- Two per robot, 200 a year: the cap clamps the outer ring of a joint's output bearing and holds the joint's grease seal.
- Datum: end face of the drive housing, 92 mm diameter, z outward.
- Bearing: outer ring 76 mm, in a 76.01 mm bore. On it lies a shim, bore 70, whose top is 0.80 mm below the datum. The ring needs 0.03 mm of nip, and nothing may touch the inner ring.
- Shaft: 65 mm, turning. Its seal is 65 x 72 x 4 and must not be pushed inward past its seat.
- Screws on an 83 mm circle: four M3 into the housing at 0, 90, 180 and 270°; eight longer M3 through the housing into the robot's link, every 45° from 22.5°.
- A turning link passes at z 6.
- Load: up to 184 N m of tilt on the bearing. Grease inside, wiped outside. The cap is set on the housing with liquid gasket.

All the working surfaces are round and share one axis, so the cap is turned from 6061-T6 bar, then drilled.

A spigot of 75.98 mm reaches 0.83 mm into the housing. That is 0.03 more than the space above the shim, so the screws nip the outer ring. The spigot's face starts at 70 mm diameter and stays clear of the inner ring.

The flange is 5 mm thick, which leaves 1 mm to the turning link. The heads therefore have to sink: each of the twelve holes has a counterbore 3.2 mm deep, with 1.8 mm left under the head. Only the eight long screws pass the tilt on to the link. At 184 N m the worst sees about 4 × 184 / (8 × 0.083) = 1,100 N, modest for a high-grade M3.

The seal's seat is 72 mm wide and 4 deep. A 1 mm lip with a 67 mm bore stops the seal and clears the shaft by 1 mm a side.

The part in build123d (millimetres):

```python
"""Bearing cap 20. Here z = 0 is the drive's seat on the link; the brief's datum, the housing's end face, lies at z = 13."""

import math
from dataclasses import dataclass
from build123d import *

CONE_SCREWS = (45, 225)
FIT = 0.02
FLAT = 0.5
SHIM, NIP = 0.2, 0.03
DISC_RISE = 2  # the clamp disc reaches so far into the inner ring
BOARD_T = 1.6
SPACER_H = 5.5


@dataclass(frozen=True)
class Board:
    """A servo board. Its power sockets lie flat, so that their cores clear the covers: the bus plugs go in from the middle, the motor's from the rim."""
    d: float
    notches: tuple  # angles, width, and the radius at which they begin; leads pass here
    bus: float  # radius at which the cores leave the two bus plugs
    motor: float  # and the motor's plug
    proud: float  # how far the plugs stand out of their sockets
    high: float  # of those cores above the board's underside
    small: float  # radius of the upright sockets of brake and reading board
    pegs: tuple = ()  # holes for the sockets' pegs: socket, radius, and offset across


DRIVE_BOARD = Board(63, ((180,), 11, 27), 9.4, 27.6, 7.7, 5.3, 24, (("motor", 15.3, 0), *((name, 21.7, across) for name in ("in", "out") for across in (-2.35, 2.35))))
WRIST_BOARD = Board(55, ((60, 180, 300), 9, 23.5), 13, 19, 1, 2.8, 22)


@dataclass(frozen=True)
class Size:
    """One frame size of joint drive. Along z, 0 is the face that seats on the link and the output looks up."""
    name: int  # of the strain wave gear
    torque: tuple  # rated and peak, N m
    spline: tuple  # circular spline: diameter, width, bolt circle, screws, thread, screw length
    cup: tuple  # flexspline: pitch diameter, depth, boss diameter, bore, bolt circle, thread, screw length, screws
    crossed: tuple  # output bearing: bore, outside, width, static rating in kN
    motor: tuple  # outside, stack, end winding, stator bore, rotor bore, N m
    ball: tuple  # rotor bearing: bore, outside, width, number
    brake: tuple  # diameter, height, N m, screw length, depth to which the motor's code ring reaches into it, bolt circle, disc, watts
    tube: tuple  # cable tube: outside, bore
    steady: tuple  # bearing at the cable tube's far end: bore, outside, width, number
    flange: tuple  # diameter, thickness, cap thickness, bolt circle, screws, thread, screw length, body diameter
    hub: tuple  # diameter, nose, bolt circle, thread, dowel, clamp disc diameter and thickness
    grams: tuple  # circular spline, flexspline, wave generator, stack, windings, rotor, bearing, brake

    face = property(lambda j: j.flange[1] + j.flange[2])
    out = property(lambda j: j.face + j.hub[1])
    race_top = property(lambda j: j.flange[1] - 1)
    race = property(lambda j: j.race_top - j.crossed[2])
    boss = property(lambda j: j.race - j.hub[6])
    wall = property(lambda j: j.boss - j.cup[1] - j.spline[1])
    front = property(lambda j: j.wall - 2)
    wall_back = property(lambda j: j.front - j.ball[2])
    stack = property(lambda j: j.wall_back - j.motor[2] - 1)
    lid = property(lambda j: j.stack - j.motor[1] - j.motor[2] - 1.5)
    lid_back = property(lambda j: j.lid - j.ball[2] - 2)
    end = property(lambda j: j.lid_back - 1.5)
    brake_back = property(lambda j: j.lid_back - j.brake[1])
    board = property(lambda j: j.brake_back - 2 * SPACER_H - BOARD_T)
    servo = property(lambda j: WRIST_BOARD if j.name == 14 else DRIVE_BOARD)
    seat_d = property(lambda j: j.ball[0] - 1)  # of the wave generator, the brake hub and the code ring
    flat = property(lambda j: j.seat_d / 2 - FLAT)  # from the axis to the flat that drives them
    shoulder_d = property(lambda j: j.ball[0] + (2.5 if j.ball[0] < 20 else 3.4))
    nip = property(lambda j: j.race_top + SHIM - NIP)  # where hub and cap bear on the shims
    foot = property(lambda j: j.race + DISC_RISE)  # of the hub
    cam_top = property(lambda j: j.wall + j.spline[1])
    tube_top = property(lambda j: j.boss + 11)
    code_seat = property(lambda j: j.tube[0] - 0.2)  # ground on the cable tube's end


MEDIUM = Size(20, (40, 82), (70, 7.5, 62, 12, 3, 14), (50.8, 21.3, 32, 16, 24, 5, 18, 8), (60, 76, 8, 11.7), (70, 10, 5, 51, 40, 0.75), (20, 32, 7, 6804), (56, 14, 1.1, 18, 9, 49, 43, 8), (14, 12), (17, 23, 4, 6703),
              (92, 13, 5, 83, 8, 3, 20, 76), (65, 3, 52, 4, 4, 66, 4), (130, 56, 74, 89, 103, 72, 90, 170))
LARGE = Size(25, (67, 157), (85, 10, 75, 12, 4, 18), (63.5, 21.8, 40, 20, 30, 6, 25, 8), (60, 90, 13, 24.3), (85, 13, 5.5, 63, 51, 1.4), (20, 32, 7, 6804), (68, 16, 2, 20, 9, 61, 54, 10), (14, 12), (17, 23, 4, 6703),
             (108, 16, 6, 99, 8, 4, 25, 91), (65, 16, 52, 5, 4, 70, 4), (210, 84, 126, 165, 168, 112, 300, 260))
SEAL_W, SEAL_SECTION = 4, 7
PITCH = {2.5: 0.45, 3: 0.5, 4: 0.7, 5: 0.8, 6: 1, 8: 1.25}
CLEAR = {2.5: 2.9, 3: 3.4, 4: 4.5, 5: 5.5, 6: 6.6, 8: 9}
COUNTERBORE = {2.5: 5, 3: 6, 4: 7.5, 5: 9.5, 8: 14}
FLIP = Rot(180, 0, 0)


@dataclass(frozen=True)
class Holes:
    """Like holes. Each place lies on the face, with z pointing out of it."""
    places: list
    d: float  # of the drill, the reamer or the thread
    depth: float  # at full diameter
    through: bool = False
    thread: float = 0  # tapped length
    head: tuple = ()  # diameter and depth of a counterbore
    cone: float = 0  # diameter of a countersink
    reamed: bool = False
    pitch: float = 0  # if not coarse

    @property
    def core(self):
        return round(self.d - (self.pitch or PITCH[self.d]), 2) if self.thread else self.d

    def from_behind(self):
        """The same through holes, seen from their other end."""
        return Holes([p * Pos(0, 0, -self.depth) * FLIP for p in self.places], self.d, self.depth, True)


def circle(pcd, angles, on=Location()):
    """Places on a bolt circle; a number in place of the angles spaces so many evenly about the x axis."""
    angles = [(k + 0.5) * 360 / angles for k in range(angles)] if isinstance(angles, int) else angles
    return [on * Rot(0, 0, a) * Pos(pcd / 2, 0, 0) for a in angles]


def tapped_through(places, m, depth, **more):
    return Holes(places, m, depth, True, depth, **more)


def clearance(places, m, depth, sunk=0):
    return Holes(places, CLEAR[m], depth, True, head=(COUNTERBORE[m], sunk) if sunk else ())


def drill(*patterns):
    """Cuts patterns of holes into the part that is being built."""
    for h in patterns:
        r, above = h.core / 2, 2 if h.cone else 0.5
        points = [(0, above)]
        if h.cone:
            points += [(h.cone / 2 + above, above), (r, r - h.cone / 2)]
        else:
            floor = -h.head[1] if h.head else 0
            points += [(h.head[0] / 2, above), (h.head[0] / 2, floor), (h.d / 2, floor)] if h.head else [(h.d / 2, above)]
        if h.through:
            points += [(h.d / 2, -h.depth - above), (0, -h.depth - above)]
        else:
            points += [(h.d / 2, -h.thread), (r, -h.thread)] if h.thread else []
            points += [(r, -h.depth), (0, -h.depth - (0.6 if h.cone else 0.364) * r)]  # a drill's point of 118 or 140 degrees
        tool = Solid.revolve(Face(Wire.make_polygon([(x, 0, z) for x, z in points])), 360, Axis.Z)
        with Locations(*h.places):
            add(tool, mode=Mode.SUBTRACT)


def eased(line):
    """A line of (diameter, z) points; a third number breaks that corner by so much."""
    out = []
    for k, p in enumerate(line):
        if len(p) == 2:
            out.append(p)
            continue
        for q in (line[k - 1], line[(k + 1) % len(line)]):
            f = p[2] / math.hypot((q[0] - p[0]) / 2, q[1] - p[1])
            out.append((round(p[0] + (q[0] - p[0]) * f, 3), round(p[1] + (q[1] - p[1]) * f, 3)))
    return out


def section(line):
    """Half the cut through a round piece, to be revolved about z."""
    return Face(Wire.make_polygon([(d / 2, 0, z) for d, z in eased(line)]))


def mount_places(j, z=0):
    return circle(j.flange[3], j.flange[4], Pos(0, 0, z))


def cap_places(j, z):
    return circle(j.flange[3], range(0, 360, 720 // j.flange[4]), Pos(0, 0, z))


def outer_shim(j):
    """It and the cap press on the outer ring only."""
    return j.crossed[1] - 0.1, max(j.hub[0] + 2, sum(j.crossed[:2]) / 2 + 2)


def cap_line(j):
    top, spigot, seal, lip = j.flange[1], j.crossed[1] - FIT, j.hub[0] + SEAL_SECTION, j.hub[0] + 2
    back = outer_shim(j)[1]
    relief = [(lip, top), (back, top)] if back > lip else []
    return [(spigot, j.nip, 0.3), (spigot, top), (j.flange[0], top, 0.2), (j.flange[0], j.face, 0.3), (seal, j.face, 0.4), (seal, j.face - SEAL_W), (lip, j.face - SEAL_W), *relief, (back, j.nip)]


def cap_holes(j):
    m = j.flange[5]
    holes = [clearance(places, m, j.flange[2], m + 0.2) for places in (mount_places(j, j.face), cap_places(j, j.face))]
    return holes + [tapped_through(circle(j.flange[3], CONE_SCREWS, Pos(0, 0, j.face)), 3, j.flange[2])] * (j is LARGE)


j = MEDIUM

with BuildPart() as cap:
    revolve(section(cap_line(j)), Axis.Z)
    drill(*cap_holes(j))

result = cap.part
```
